Between a slide's carriage and the bracket that stands on it lies a part that bridges the carriage's two ears, whose tops have M6 threads 14 deep at x ±62.5, y 0 and ±55 from the carriage's middle, and 6 mm dowels at x ±62.5, y 27.5 that stand 20 mm out. The bracket's foot, 168 x 140 mm, rests on top: its dowel seats are 8 deep, and M6 screws 30 mm long, of which it takes up 6.5, run through both pieces into the ears. Tool forces tip the joint with 168 N m along y, the slide's cover passes 3 mm below the ear tops, and 600 are needed a year.

The dowels and screws narrow the thickness down. Dowels standing 20 mm out, with 8 mm seats above, need at least 12 mm here or they bottom. At 13 mm the screws still reach 10.5 mm into the ears, well over one diameter. So it is 13.

The tipping moment pulls on the two screws at one end with 168 / 0.11 = 1.5 kN, which M6 holds easily. The underside stays flat and free of heads, since the cover runs 3 mm below it.

It is 6061 plate, faced on both sides so that the bracket stands true, drilled 6.6 for the screws and anodised. One dowel passes through a reamed 6.02 hole. The other has a slot 8 long that points at the first, so a small error in their pitch doesn't jam the plate. The outline matches the foot's 168 x 140.

The part in build123d (millimetres):

```python
"""Adapter plate."""

import math
from build123d import *

CLEAR = {3: 3.4, 4: 4.5, 5: 5.5, 6: 6.6}
BREAK = 0.5  # chamfer on the plate's edges
MOUTH = 0.3  # chamfer on the mouths of the dowels' seats
PLAY = 0.04  # the slot is this much wider than the dowel
DOWEL = 6
DOWEL_FREE = 6.02
DOWEL_SLOT = (8, DOWEL + PLAY)  # length and width of the seat of each second dowel
CARRIAGE = 140
EAR_X, EAR_PITCH = 62.5, 55  # the six M6 threads in the ear tops
TABLE_W, SLAB, TABLE_CORNER = 168, 13, 1.5  # both plates are as long as the carriage
UP = (0, 0, 1)
DOWN = (0, 0, -1)
SIDES = (-1, 1)


def mirrored(half):
    return half + [(-x, z, r) for x, z, r in reversed(half)]


def table_outline():
    x, y, c = TABLE_W / 2, CARRIAGE / 2, TABLE_CORNER
    return mirrored([(x - c, -y, 0), (x, c - y, 0), (x, y - c, 0), (x - c, y, 0)])


def outline(corners):
    """A sketch through the corners, each rounded to its radius."""
    with BuildSketch(mode=Mode.PRIVATE) as sketch:
        Polygon(*[corner[:2] for corner in corners], align=None)
        for radius in sorted({r for _, _, r in corners if r}):
            spots = [corner[:2] for corner in corners if corner[2] == radius]
            fillet([v for v in sketch.vertices() if any(math.dist((v.X, v.Y), spot) < 1e-6 for spot in spots)], radius)
    return sketch.sketch


def pair(x, y, z):
    return [(s * x, y, z) for s in SIDES]


def ear_holes(z):
    return [(s * EAR_X, k * EAR_PITCH, z) for s in SIDES for k in (-1, 0, 1)]


def table_dowels(z):
    return pair(EAR_X, EAR_PITCH / 2, z)


def facing(places, out):
    return Locations(*[Plane(place, z_dir=out).location for place in places])


def chamfered(places, out, d, depth, mouth=MOUTH):
    """A reamed or bored seat, or a thread that runs through, with its lead-in."""
    with facing(places, out):
        CounterSinkHole(d / 2, d / 2 + mouth, depth, 90)


def dowel_seats(places, out, depth):
    """A reamed hole for the first dowel, and for the second a slot that points at it."""
    first, second = places
    chamfered([first], out, DOWEL_FREE, depth)
    for grown, deep, taper in ((0, depth, 0), (2 * MOUTH, MOUTH, 45)):
        with BuildSketch(mode=Mode.PRIVATE) as slot:
            SlotOverall(DOWEL_SLOT[0] + grown, DOWEL_SLOT[1] + grown)
        extrude(Plane(second, x_dir=Vector(second) - first, z_dir=-Vector(out)) * slot.sketch, amount=deep, taper=taper, mode=Mode.SUBTRACT)


def plain(places, out, d, depth):
    with facing(places, out):
        Hole(d / 2, depth)


with BuildPart() as part:
    extrude(outline(table_outline()), amount=SLAB, dir=UP)
    chamfer(part.edges().group_by(Axis.Z)[0] + part.edges().group_by(Axis.Z)[-1], BREAK)
    plain(ear_holes(SLAB), UP, CLEAR[6], SLAB)
    dowel_seats(table_dowels(0), DOWN, SLAB)

result = part.part
```
